A 100 kg drone needs a cross frame 207 mm behind its nose, where the fuselage is 293 mm wide and reaches from z 374 to z 604 above the ground. It carries the front edge of both front wings: a 9 mm root rib stands at x ±240, centred near z 473, and pushes up with about 700 N at 3.8 g, after the fuselage's skin has taken its share, with a factor of 1.5 to failure. Two 4 mm keels cross it at x ±42 along the belly, and 6 mm rails run along both flanks with their tops at z 568. A hatch behind it hooks in with two 4 mm tongues near x ±76, whose tops lie at z 574.7. A 5.9 mm air-data probe passes at x 0, z 533. Leads and rainwater must get past. We build 40 a year.

The wing load decides this frame. Each rib stands about 94 mm outside the fuselage, so I let the frame grow an ear out to it, ending in a tab that plugs into the rib. At 1.5 times the load, the ear's root sees 1,050 N × 94 mm on a section 9 mm thick and about 54 mm deep. That is 23 MPa, and birch plywood bears about 40. So it is 9 mm plywood, laser-cut in one piece with both ears and varnished.

Slots 4.3 mm wide halve it onto the keels, and notches take the rails. The opening starts at z 552 and stays closed over the top. Its upper edge runs straight across just above both tongues, with 0.1 mm of play, and holds the hatch down. Three 52 mm holes at z 462 save mass and pass leads. A small cut at the belly lets water through. The probe's 6 mm hole is drilled after cutting, because it locates the probe.

CAD program (CadQuery, mm):

```python
"""Nose frame, drawn flat: x across the fuselage, y up from the ground (the brief's z), z ahead. z = 0 is the middle of the sheet, 211.5 mm behind the nose."""

import math
import cadquery as cq

SHELL = 1  # wall of fuselage, hatches and fins
BOND = 0.08  # glue line between a skin and what it is bonded to
DRAFT = 1.5
EDGE_LAND = 0.6  # half the thickness of a trailing edge
HULL = [(0, 0, 484, 484, 2.1), (20, 46, 440, 520, 2.2), (70, 88, 405, 552, 2.3), (160, 131, 381, 588, 2.4), (300, 169, 364, 631, 2.5),
        (500, 194, 355, 676, 2.5), (800, 202, 352, 705, 2.5), (1100, 202, 353, 704, 2.5), (1400, 195, 356, 687, 2.5), (1700, 176, 362, 660, 2.5),
        (2000, 149, 372, 632, 2.5), (2300, 122, 383, 607, 2.5), (2580, 100, 392, 590, 2.5)]
SILL_Z = 568  # hatches and decks part from the sides here
SHARE = {1: 0.64, -1: 0.36}  # of the thickness, above and below the chord plane
FRONT_Z, FRONT_INCIDENCE, FRONT_DIHEDRAL = 491, 3.5, -2.85
FRONT_WING = [(110, 165, 440, 930, 150), (190, 182, 430, 850, 122), (250, 188, 400, 785, 94), (350, 182, 320, 575, 62), (450, 165, 262, 428, 45),
              (540, 144, 228, 385, 38), (780, 86, 156, 298, 34), (1032, 20, 78, 206, 32), (1340, -76, -22, 94, 28), (1620, -165, -115, -8, 24.5),
              (1660, -175, -127, -23, 23), (1690, -178, -133, -33, 21), (1715, -170, -130, -42, 17.5), (1735, -150, -118, -48, 13), (1755, -104, -88, -53, 6), (1765, -63, -60, -54, 2)]
FRONT_PLANE = (cq.Location((0, 0, FRONT_Z)) * cq.Location((0, 0, 0), (1, 0, 0), -FRONT_INCIDENCE)
               * cq.Location((0, 0, 0), (0, 1, 0), -FRONT_DIHEDRAL))
HEIGHT = 930
PLY_T, HEAVY_PLY_T, THICK_PLY_T, PLAY = 4, 6, 9, 0.1  # and the play between edges
SLOT_PLAY = 0.3  # a slot is so much wider than the sheet that it takes; plywood is bought sanded to 0.1, and its glue faces stay bare
FLOOR_Z = 415
KEEL_X, KEEL_T, FRAME_WEB = 42, PLY_T, 30
RAIL_W = 20
SEAL_SQUEEZED = 2.7
HATCH_RAIL_TOP = SILL_Z + SEAL_SQUEEZED + PLY_T
FRAME_Y, FRAME_T, SOLE = 207, 9, 552
DRAIN_D = 6
WEB_HOLES, WEB_HOLE_D = [(x, 462) for x in (-88, 0, 88)], 52  # in the frames that carry a wing
PITOT_Z = 533
PITOT_D = 6
ROOT_RIB = 246.6  # middle of the panel's root rib
ROOT_RIB_T, ROOT_GAP = PLY_T, 0.3
STUB_RIB = ROOT_RIB - (ROOT_RIB_T + THICK_PLY_T) / 2 - ROOT_GAP
EAR_LENGTH, EAR_SHARE, TAB_SHARE = 100, 0.7, 0.5  # a frame's ear in the wing root; its depth and its tab's, of the wing's thickness


def sin(degrees):
    return math.sin(math.radians(degrees))


def cos(degrees):
    return math.cos(math.radians(degrees))


def tan(degrees):
    return math.tan(math.radians(degrees))


def spot(place, x=0.0, y=0.0, z=0.0):
    return cq.Vector(*(place * cq.Location(cq.Vector(x, y, z))).toTuple()[0])


def patch(x0, x1, y0, y1):
    return cq.Workplane("XY").moveTo((x0 + x1) / 2, (y0 + y1) / 2).rect(abs(x1 - x0), abs(y1 - y0)).extrude(FRAME_T, both=True)


def between(rows, x, scale=float):
    """The row at x, on curves that pass through the given rows and never overshoot them."""
    knots = [scale(r[0]) for r in rows]
    k = min(max(sum(knot <= scale(x) for knot in knots) - 1, 0), len(rows) - 2)
    step = knots[k + 1] - knots[k]
    t = (scale(x) - knots[k]) / step

    def slope(j, i):
        sides = [(knots[n + 1] - knots[n], (rows[n + 1][i] - rows[n][i]) / (knots[n + 1] - knots[n])) for n in (j - 1, j) if 0 <= n < len(rows) - 1]
        (g, p), (h, q) = sides[0], sides[-1]
        return 3 * (g + h) / ((2 * h + g) / p + (h + 2 * g) / q) if p * q > 0 else 0

    return [(1 + 2 * t) * (1 - t) ** 2 * rows[k][i] + t * t * (3 - 2 * t) * rows[k + 1][i] + step * t * (1 - t) * ((1 - t) * slope(k, i) - t * slope(k + 1, i))
            for i in range(1, len(rows[0]))]


def hull_point(rows, y, angle, depth):
    """A point of the fuselage at y, from the belly (-90) over the left flank to the spine (90), and depth under the skin."""
    def outside(y, angle):
        half, low, high, n = between(rows, y, lambda v: math.sqrt(max(v - rows[0][0], 0)))
        c, s = cos(angle), sin(angle)
        r = (abs(c) ** n + abs(s) ** n) ** (-1 / n)
        return cq.Vector(half * r * c, y, (low + high) / 2 + ((high - low) / 2 - half * r * abs(c) * tan(DRAFT)) * r * s)

    point = outside(y, angle)
    round_it = outside(y, angle + 0.1) - outside(y, angle - 0.1)
    out = cq.Vector(round_it.z, 0, -round_it.x).normalized()
    return point - out * (depth * math.hypot(1, (outside(y + 0.05, angle) - point).dot(out) / 0.05))


def foil_height(rows, x, y, share):
    """How high a wing or fin stands over its chord plane at x, y."""
    lead, crest, trail, thick = between(rows, x)
    u = 0.3 * max(y - lead, 0) / (crest - lead) if y < crest else 0.3 + 0.7 * (y - crest) / (trail - crest)
    return share * thick * (2.969 * math.sqrt(u) - 1.26 * u - 3.516 * u**2 + 2.843 * u**3 - 1.036 * u**4) + EDGE_LAND * u**2  # NACA four-digit


def run_out(height, inside, outside):
    """Where a height falls to nothing, between two places."""
    for _ in range(22):
        middle = (inside + outside) / 2
        inside, outside = (middle, outside) if height(middle) > 0 else (inside, middle)
    return inside


def inside_x(y, z, depth=SHELL + 1.5 * BOND):
    """The half width at y, z, so deep under the fuselage's skin."""
    return hull_point(HULL, y, run_out(lambda a: z - hull_point(HULL, y, a, depth).z, -90, 90), depth).x - 0.1


def inside_z(x, y, up, depth=SHELL + 1.5 * BOND):
    return hull_point(HULL, y, up * run_out(lambda a: hull_point(HULL, y, up * a, depth).x - x, 0, 90), depth).z


def hull_section(y, thick, depth=SHELL + 1.5 * BOND):
    """What fits in the fuselage from y to y + thick, in x and z."""
    middle = cq.Vector(0, sum(between(HULL, y)[1:3]) / 2)
    points = []
    for angle in range(-90, 91, 6):
        ends = [hull_point(HULL, at, angle, depth) for at in (y, y + thick)]
        nearest = min((cq.Vector(p.x - 0.1, p.z) for p in ends), key=lambda p: (p - middle).Length)
        points.append((nearest.x, nearest.y))
    points[0], points[-1] = (0, points[0][1]), (0, points[-1][1])
    return cq.Workplane("XY").spline(points).close().extrude(thick / 2, both=True).mirror("YZ", union=True)


def lap_z():
    """Where the frame and the keels are halved into each other."""
    return round((inside_z(KEEL_X, FRAME_Y, -1) + FLOOR_Z) / 2)


def rail_edge():
    """The inner edge of the sill rail where it passes the frame."""
    return min(inside_x(at, SILL_Z) for at in (FRAME_Y, FRAME_Y + FRAME_T)) - RAIL_W


def ear():
    """Where the frame meets its stub rib: y and height in the wing's plane, and the wing's thickness there."""
    middle = FRAME_Y + FRAME_T / 2
    along, deep = middle, foil_height(FRONT_WING, STUB_RIB, middle, 1)
    rise = deep * (SHARE[1] - 0.5)
    for _ in range(3):
        along += middle - spot(FRONT_PLANE, STUB_RIB, along, rise).y
    return along, rise, round(deep)


def frame_opening():
    opening = hull_section(FRAME_Y, FRAME_T, FRAME_WEB).intersect(patch(-300, 300, SOLE, HEIGHT))
    # edges over the hatch's tongues
    reach = rail_edge() - 10
    for k in (1, -1):
        opening = opening.cut(patch(k * (reach - 22), k * 300, HATCH_RAIL_TOP + PLAY, HEIGHT))
    return opening.union(patch(-reach, reach, SOLE, HATCH_RAIL_TOP + PLAY).intersect(
        cq.Workplane("XY").box(1000, 2 * HEIGHT, FRAME_T)))


def wing_ear():
    """The left ear, with its tab."""
    along, rise, deep = ear()
    at = spot(FRONT_PLANE, STUB_RIB, along, rise)
    root = min(foil_height(FRONT_WING, STUB_RIB - EAR_LENGTH, along, 1), 1.7 * deep)
    middle = (root - deep) * (SHARE[1] - 0.5)
    tab = round(TAB_SHARE * deep)
    return (
        cq.Workplane("XY")
        .transformed(rotate=(0, 0, FRONT_DIHEDRAL), offset=(at.x, at.z, 0))
        .polyline([
            (-EAR_LENGTH, middle - EAR_SHARE * root / 2),
            (-THICK_PLY_T / 2, -EAR_SHARE * deep / 2),
            (-THICK_PLY_T / 2, -tab / 2),
            (THICK_PLY_T / 2, -tab / 2),
            (THICK_PLY_T / 2, tab / 2),
            (-THICK_PLY_T / 2, tab / 2),
            (-THICK_PLY_T / 2, EAR_SHARE * deep / 2),
            (-EAR_LENGTH, middle + EAR_SHARE * root / 2),
        ])
        .close()
        .extrude(FRAME_T / 2, both=True)
    )


def make_nose_frame():
    piece = hull_section(FRAME_Y, FRAME_T).cut(frame_opening())
    for k in (1, -1):
        piece = piece.cut(patch(k * (KEEL_X - (KEEL_T + SLOT_PLAY) / 2), k * (KEEL_X + (KEEL_T + SLOT_PLAY) / 2), 300, lap_z()))
        piece = piece.cut(patch(k * (rail_edge() - PLAY), k * 300, SILL_Z - HEAVY_PLY_T - SLOT_PLAY / 2, SILL_Z + SLOT_PLAY / 2))

    # ears reach into the wing roots, and end in tabs
    left = wing_ear()
    piece = piece.union(left).union(left.mirror("YZ"))

    holes = (
        cq.Workplane("XY")
        .pushPoints(WEB_HOLES).circle(WEB_HOLE_D / 2)
        .pushPoints([(0, inside_z(0, FRAME_Y, -1))]).circle(DRAIN_D)  # lets the bilge run to the drains
        .pushPoints([(0, PITOT_Z)]).circle(PITOT_D / 2)
        .extrude(FRAME_T, both=True)
    )
    return piece.cut(holes)


result = make_nose_frame()
```
